At the mouth of a vacuum furnace, this part closes the end of a thin can, 46.6 mm outside with a 0.2 mm wall, and gives the crucible its seat. The crucible is 30 mm wide with a 1.5 mm radius under its lip; lip, baffle and cap brim are each 57 mm across and 0.8 mm thick and lie on the seat in that order. A 0.3 mm wire, laced across the brim and cut at each recharge, must draw all three down against a spring that pushes the crucible outward with 1.1 N, and needs anchor points round the edge. Part and wire together must stay within 60.3 mm across, to pass the chamber port. The mouth gets near 1,000 °C during cleaning, at 1e-10 mbar, and 60 are made a year.

A flat seat and wire anchors are wanted in one part that stands 1,000 °C. I laser cut it from 0.61 mm tantalum sheet, fold up eight tabs and weld it to the can, which is tantalum too.

- **Bore:** 33 mm, which is 30 + 2 × 1.5, so the radius under the crucible's lip just clears it and the lip lies flat.
- **Tabs:** their inner faces stand 29.2 mm from the axis, 0.7 mm outside the brim. The bend has a 0.7 mm inside radius, so it starts where the lip ends. Across the tabs the crown measures 59.8 mm, and the wire behind them still stays within 60.3 mm.
- **Wire holes:** each tab has two of 0.7 mm, 1.6 mm apart, so the wire goes out by one and back by the other. They sit 2.15 mm above the seat, while the stack is 2.4 mm high. The wire must dip over the brim's edge to reach them, and tightening it pulls the cap down.

The part in OpenSCAD (millimetres):

```openscad
// Crown.

$fn = 96;

PBN = 0.8;
CROWN_D = 56;
SHEET = 0.61;
SHEET_BEND = 0.7;
CROWN_BORE = 33;
TABS = 8;
TAB_ANGLE = 9;
TAB_R = 29.2;
TAB_W = 4.5;
TAB_H = 5;
LIP_D = 57;
TIE_D = 0.3;
TIE_HOLE = 0.7;
TIE_PITCH = 1.6;
TIE_DIP = 20;
TIE_H = SHEET + 3 * PBN + TIE_D / 2;
TIE_KNEE = (LIP_D + TIE_D) / 2;
TIE_HOLE_H = TIE_H - (TAB_R - TIE_KNEE) * tan(TIE_DIP) - (TIE_HOLE - TIE_D) / 2;

root = CROWN_D / 2 - 1;
out = TAB_R + SHEET;
eps = 0.01;

module crown_ring() {
    difference() {
        circle(d = CROWN_D, $fn = 360);
        circle(d = CROWN_BORE, $fn = 360);
    }
}

// Quarter arc of the bend, from the flat up to the wall
function bend(r) = [
    for (i = [0 : $fn / 4])
        let (a = -90 + 360 * i / $fn)
        [TAB_R - SHEET_BEND + r * cos(a), SHEET + SHEET_BEND + r * sin(a)]
];

module tab_profile() {
    inside = concat([[root, SHEET]], bend(SHEET_BEND), [[TAB_R, TAB_H]]);
    outside = concat([[root, 0]], bend(SHEET_BEND + SHEET), [[out, TAB_H]]);
    polygon(concat(outside, [for (i = [len(inside) - 1 : -1 : 0]) inside[i]]));
}

module tab() {
    difference() {
        rotate([90, 0, 0])
            linear_extrude(TAB_W, center = true)
                tab_profile();
        for (y = [-TIE_PITCH / 2, TIE_PITCH / 2])
            translate([TAB_R - eps, y, TIE_HOLE_H])
                rotate([0, 90, 0])
                    cylinder(d = TIE_HOLE, h = SHEET + 2 * eps);
    }
}

module crown() {
    union() {
        linear_extrude(SHEET) crown_ring();
        for (i = [0 : TABS - 1])
            rotate([0, 0, TAB_ANGLE + i * 360 / TABS])
                tab();
    }
}

crown();
```
